Each side of our pool cleaner needs a latch that holds the dirt tray to the top and opens by hand. Heights are from the side wheel's axle, "out" is from the machine's middle, "along" is from the axle.

- Tray: at each side of the wheel, two lugs leave a gap from 60.7 to 68.8 along. A 3 mm pin crosses it, 161.5 out and 2 below the axle.
- Bumper: an arch about the axle, whose radius falls from 53.6 mm at 163.3 out to 52.5 at its face, 172.7 out. Beside it the bumper's skin reaches 166 out.
- Bumper keepers: ridges from 59.4 to 64.8 along at each side, 160.9 to 163 out, top 35.25 up, with a pocket inboard of each.

The wheel's face is 176 out; stay inside it. Lifted full of water, each latch carries 58 N, tray pulling down, bumper up. It must swing down past 90°. Sun and pool water. 60,000 a year.

The 58 N should not hang on a snap hook. The latch is therefore an arch itself, with an inner radius of 53.25 mm, and under load it settles on the bumper's arch. The hooks only stop it from swinging outward.

It is moulded in ASA for the sun, 6.2 mm deep, with its back 166.5 mm out, just clear of the bumper's skin. Behind a 2.5 mm face it is hollow. Knuckles 7.5 mm wide leave 0.3 mm at each side in the lugs, with 3.2 mm holes for the pins.

Each hook is 5.4 wide and 1.5 thick. Its barb reaches 0.55 mm below the keeper's top. Over a free length of about 10 mm that bends it with a strain of 1.5 × 1.5 × 0.55 / 10² = 1.2%, which ASA can repeat. At the latch's back the two arches all but touch, so a gap of 0.25 mm over the keeper leaves the lift to them. Slides make the pin holes and the room under the hooks.

CAD program (build123d, mm):

```python
"""Latch. Z outward from its back."""

import math
from build123d import *

DRAFT = 1.0
WALL = 2.5
BROW_R, BROW_FOOT_Z, BROW_Y = (44.5, 50.2, 53), 52, 172.7  # the inner arch: opening, lining, outside
WHEEL_R = 43
LATCH_Y = 166.5
LATCH_HINGE = (161.5, 41)
LATCH_FOOT_X, LATCH_SHOULDER, LATCH_CROWN_R = (56.5, 74), (65, 80), 63.5
KNUCKLE_X = (61, 68.5)
LATCH_PIN_HOLE = 3
HOOK_X, HOOK_TIP_Y, HOOK_T = (59.4, 64.8), 158.8, 1.5
HOOK_BARB = 0.8
KEEPER_Y = (160.9, 163)


def slope(degrees):
    return math.tan(math.radians(degrees))


def peg(x, y, d, z0, z1, draft=DRAFT):
    plane = Plane((x, y, z0), z_dir=(0, 0, 1 if z1 > z0 else -1))
    if not draft:
        return Solid.make_cylinder(d / 2, abs(z1 - z0), plane)
    return Solid.make_cone(d / 2, d / 2 - abs(z1 - z0) * slope(draft), abs(z1 - z0), plane)


def block(x0, x1, y0, y1, z0, z1, draft=DRAFT, r=0):
    (x0, x1), (y0, y1), lean = sorted((x0, x1)), sorted((y0, y1)), abs(z1 - z0) * slope(draft)
    wires = []
    for z, less in ((z0, 0), (z1, lean)):
        face = Face.make_rect(x1 - x0 - 2 * less, y1 - y0 - 2 * less, Plane(((x0 + x1) / 2, (y0 + y1) / 2, z)))
        wires.append((face.fillet_2d(r - less, face.vertices()) if r else face).outer_wire())
    return Solid.make_loft(wires, ruled=True)


def prism(sketch, z0, z1, draft=DRAFT):
    face = sketch.faces()[0]
    if not draft:
        return Solid.extrude(Pos(0, 0, z0) * face, (0, 0, z1 - z0))
    rim = face.outer_wire()
    return Solid.make_loft([Pos(0, 0, z0) * rim, Pos(0, 0, z1) * rim.offset_2d(-abs(z1 - z0) * slope(draft), kind=Kind.INTERSECTION)], ruled=True)


def tapered(plan, z0, z1, draft=DRAFT):
    """A loft from plan(0) to plan(less), for outlines that are drawn with their own inset."""
    return Solid.make_loft([Pos(0, 0, z) * plan(less).wire() for z, less in ((z0, 0), (z1, abs(z1 - z0) * slope(draft)))], ruled=True)


def along_x(solid, y=0, z=0):
    return Plane((0, y, z), x_dir=(0, 1, 0), z_dir=(1, 0, 0)) * solid


def latch_face(less=0):
    """X along the robot, Y up from the wheel's axle."""
    toe, heel, foot = LATCH_FOOT_X[0] + less, LATCH_FOOT_X[1] - 1.3 * less, LATCH_HINGE[1] - WHEEL_R + less
    shoulder_x, high, crown = LATCH_SHOULDER[0] - 0.8 * less, LATCH_SHOULDER[1] - WHEEL_R - less, LATCH_CROWN_R - less
    inner, knee = BROW_R[2] + 0.25 + less, BROW_FOOT_Z - WHEEL_R - 1
    crown_x, knee_x = math.sqrt(crown**2 - high**2), math.sqrt(inner**2 - knee**2)
    with BuildSketch() as face:
        with BuildLine():
            ThreePointArc((-knee_x, knee), (0, inner), (knee_x, knee))
            Polyline((knee_x, knee), (toe - 1, knee - 2), (toe, foot), (heel, foot), (shoulder_x, high), (crown_x, high))
            ThreePointArc((crown_x, high), (0, crown), (-crown_x, high))
            Polyline((-crown_x, high), (-shoulder_x, high), (-heel, foot), (-toe, foot), (1 - toe, knee - 2), (-knee_x, knee))
        make_face()
        fillet([v for v in face.vertices() if abs(v.Y - high) < 0.01 and abs(v.X) < shoulder_x - 1], 14 + less)
        fillet([v for v in face.vertices() if abs(v.Y - high) < 0.01 and abs(v.X) > shoulder_x - 1], 3 - less)
    return face.sketch


depth, pin = BROW_Y - LATCH_Y, (LATCH_HINGE[1] - WHEEL_R, LATCH_HINGE[0] - LATCH_Y)
with BuildPart() as latch:
    add(tapered(latch_face, 0, depth))
    add(tapered(lambda less: latch_face(2.1 + less), 0, depth - WALL), mode=Mode.SUBTRACT)
    for side in (1, -1):  # knuckles
        x0, x1 = sorted(side * x for x in KNUCKLE_X)
        barrel = along_x(peg(0, 0, 7.6, x0 - 1, x1 + 1, 0), *pin) + block(x0 - 1, x1 + 1, pin[0] - 3.8, pin[0] + 3.8, pin[1], 1, -DRAFT)
        add([barrel & block(x0, x1, -10, 10, 0, -10), block(x0, x1, pin[0] - 3.8, pin[0] + 3.8, 0, depth - 1)])
        add(block(x0 + 2.2, x1 - 2.2, pin[0] - 1.8, pin[0] + 1.8, depth - WALL - 0.2, -12, -DRAFT), mode=Mode.SUBTRACT)
    add(along_x(peg(0, 0, LATCH_PIN_HOLE + 0.2, -80, 80, 0), *pin), mode=Mode.SUBTRACT)
    top, root, tip, neck = LATCH_SHOULDER[1] - WHEEL_R, depth - WALL, HOOK_TIP_Y - LATCH_Y, KEEPER_Y[0] - LATCH_Y
    under, barb = top - HOOK_T, top - HOOK_T - HOOK_BARB
    hook = Face(Wire.make_polygon([(top, root + 0.5), (top - 0.15, tip), (under, tip), (barb, neck - 0.9), (barb, neck - 0.45), (under, neck + 0.1), (under, neck + 3), (under - 0.2, root + 0.5)]))
    for side in (1, -1):  # a springy hook at each shoulder clicks over the bumper's keeper
        add(block(side * (HOOK_X[0] - 1.2), side * 75, barb - 1, top + 5, root, -1, -DRAFT), mode=Mode.SUBTRACT)
        add(along_x(prism(hook, side * HOOK_X[0], side * HOOK_X[1], 0)))

result = latch.part
```
